Design the load-bearing core of a robot thumb's middle segment. Datum: its lower joint, with z toward the tip and y toward the pad.

- Lower joint: a 2.5 mm pin fixed in two plates that stand 11 apart inside and end in a radius of 4.2 round it. The segment bends 75° toward the pad.
- Drive: a rod 2.5 thick on a 2 mm pin at y −4.2, z −3.8, pushing with up to 465 N: the screw's thrust of 425 N, with the rod leaning up to 24° from the screw. With the thumb straight, that pin dips into the end of a guide slot 5.5 wide.
- Tip joint: at z 26, on a fixed 2.5 mm pin. The tip's tongue is 10 wide.
- A crossed link, 2 thick, runs from a 2 mm pin across the plates past the lower joint to the tip, on the middle line. With the thumb straight, that pin is at y 2.6, z −3.3; it stays with the plates as the segment bends.
- Two springs, 2.7 outside, lie 2.4 to each side of the middle and hook on a 2 mm pin at y −3.6, z 9.6.
- A rubber sleeve, 13.6 wide inside, stretches over the segment and needs one M2 thread in a flank.
- 20 N on the tip's pad; 500 a year.

The widths come from the neighbours, so the frame has three. Its drive lever is 5.0 mm wide, to dip into the 5.5 mm guide slot. The foot is 10.8 mm wide, with 0.1 mm to each plate; it reaches only 2.7 mm toward the pad, which clears the crossed link's pin by 0.16 mm at 75°. From z = 6.8 up, the body is 14 mm wide, which stretches the sleeve by 0.2 mm a side and leaves fork arms of 1.9 mm round the tip's tongue.

The lever is the tightest place. A 2.7 mm slot for the rod leaves two cheeks of 1.15 mm, and 465 N on the 2 mm pin presses them with 465 / (2 × 1.15 × 2) = 101 MPa. Aluminium 7075-T6 takes that, and milling from both sides, back and front reaches every slot.

The slot runs on up the middle, so the crossed link passes the joint without leaving the centre line. Above z = 7.2 it widens to 7.6 mm, which just holds the two springs. The lower bore runs on its pin with 0.07 mm of play before hard anodising; the tip's pin is pressed in.

CAD program (build123d, mm):

```python
"""Thumb frame."""

import math
from build123d import *

MIDDLE = 26
PAD_SEAM = 3.3  # y of the body's pad face, and its radius round the tip joint
SLEEVE_SCREW = (-2.4, 13)  # y, z
EAR_W = 5.4
RUN = 0.07
CURL_PIN = (-4, -3.3)
TIP_PIN = (-3.7, -2.9)  # from the tip joint
PIN = 2
PIVOT = 2.5
SLOT = 2.7
SPRINGS = {"Curl spring": (0.4, 3.6, 23, 2.9, 3.2, (-5.8, -17.9), CURL_PIN, PIVOT), "Tip spring": (0.3, 2.7, 29, 2.3, 2.4, (-3.6, -16.4), TIP_PIN, PIN)}
FRAME_HALF = 7
FRAME_BACK = -7.2
TONGUE_HALF = 5
SPRING_HALF, SPRING_FLOOR = 3.8, -5.4  # the room for the tip's springs
ROOT_HALF = 5.5
THUMB_CURL_PIN = (-4.2, -3.8)
ADD = Mode.ADD
CUT = Mode.SUBTRACT


def across(axis, at):
    """The sketch plane square to an axis."""
    return {"x": Plane.YZ.offset(at), "y": Plane.XZ.offset(-at), "z": Plane.XY.offset(at)}[axis]


def along(axis, sketch, start, end, mode=ADD):
    """Extrudes a flat sketch between two stations of an axis."""
    way = {"x": (1, 0, 0), "y": (0, 1, 0), "z": (0, 0, 1)}[axis]
    extrude(across(axis, start) * sketch, amount=end - start, dir=way, mode=mode)


def outline(points):
    """A polygon; a corner with a third number is rounded to that radius."""
    with BuildSketch(mode=Mode.PRIVATE) as shape:
        flat = [p[:2] for p in points]
        area = sum(a[0] * b[1] - a[1] * b[0] for a, b in zip(flat, flat[1:] + flat[:1]))
        Polygon(*(flat if area > 0 else flat[::-1]), align=None)
        for p in points:
            if len(p) > 2:
                fillet(shape.vertices().sort_by_distance((p[0], p[1], 0))[0], p[2])
    return shape.sketch


def window(u0, u1, v0, v1, r=0):
    return outline([(u, v, r) if r else (u, v) for u, v in ((u0, v0), (u1, v0), (u1, v1), (u0, v1))])


def discs(*circles):
    """Circles (u, v, diameter)."""
    with BuildSketch(mode=Mode.PRIVATE) as shape:
        for u, v, d in circles:
            with Locations((u, v)):
                Circle(d / 2)
    return shape.sketch


def belt(*circles):
    """The outline that a belt makes round circles (u, v, radius), given anticlockwise."""
    touch = []
    for (u0, v0, r0), (u1, v1, r1) in zip(circles, circles[1:] + circles[:1]):
        touch.append(math.atan2(v1 - v0, u1 - u0) - math.acos((r0 - r1) / math.hypot(u1 - u0, v1 - v0)))
    on = lambda c, a: (c[0] + c[2] * math.cos(a), c[1] + c[2] * math.sin(a))
    with BuildSketch(mode=Mode.PRIVATE) as shape:
        with BuildLine():
            for k, c in enumerate(circles):
                wrap = (touch[k] - touch[k - 1]) % math.tau
                ThreePointArc(on(c, touch[k - 1]), on(c, touch[k - 1] + wrap / 2), on(c, touch[k]))
                Line(on(c, touch[k]), on(circles[(k + 1) % len(circles)], touch[k]))
        make_face()
    return shape.sketch


def slab(x0, x1, y0, y1, z0, z1, mode=ADD):
    with Locations(((x0 + x1) / 2, (y0 + y1) / 2, (z0 + z1) / 2)):
        Box(abs(x1 - x0), abs(y1 - y0), abs(z1 - z0), mode=mode)


def holes(axis, places, d, start, end):
    along(axis, discs(*[(u, v, d) for u, v in places]), start, end, CUT)


def spring_anchor(piece, length):
    y, z = SPRINGS[piece][5]
    return y, length + z


back, lever = FRAME_BACK + 2.2, EAR_W / 2 - 0.2
with BuildPart() as part:
    along("x", belt((0, 0, 2.7), (0, 12, 2.7), (back, 12, 2.2), (THUMB_CURL_PIN[0], 0, 2.2)), -ROOT_HALF + 0.1, ROOT_HALF - 0.1)
    along("x", belt((0, 0, 2.7), (THUMB_CURL_PIN[0], 0, 2.2), (*THUMB_CURL_PIN, 2.2)), -lever, lever)
    along("x", belt((0, 0, PAD_SEAM), (0, MIDDLE, PAD_SEAM), (back, MIDDLE - 1.5, 2.2), (back, 0, 2.2)) & window(-9, 9, 6.8, 40), -FRAME_HALF, FRAME_HALF)
    slab(-SLOT / 2, SLOT / 2, -2.4, 9, 0, MIDDLE, CUT)
    along("y", window(-SLOT / 2, SLOT / 2, -9, 4, 1.3), -9, 9, CUT)
    along("y", window(-SPRING_HALF, SPRING_HALF, 7.2, MIDDLE, 1.5), SPRING_FLOOR, 9, CUT)
    along("y", window(-TONGUE_HALF - 0.1, TONGUE_HALF + 0.1, MIDDLE - 8.4, MIDDLE + 9, 1.5), -9, 9, CUT)
    along("x", discs((0, 0, PIVOT + RUN), (0, MIDDLE, PIVOT), (*THUMB_CURL_PIN, PIN), (*spring_anchor("Tip spring", MIDDLE), PIN)), -8, 8, CUT)
    holes("x", [SLEEVE_SCREW], 2, -8, 0)

result = part.part
```
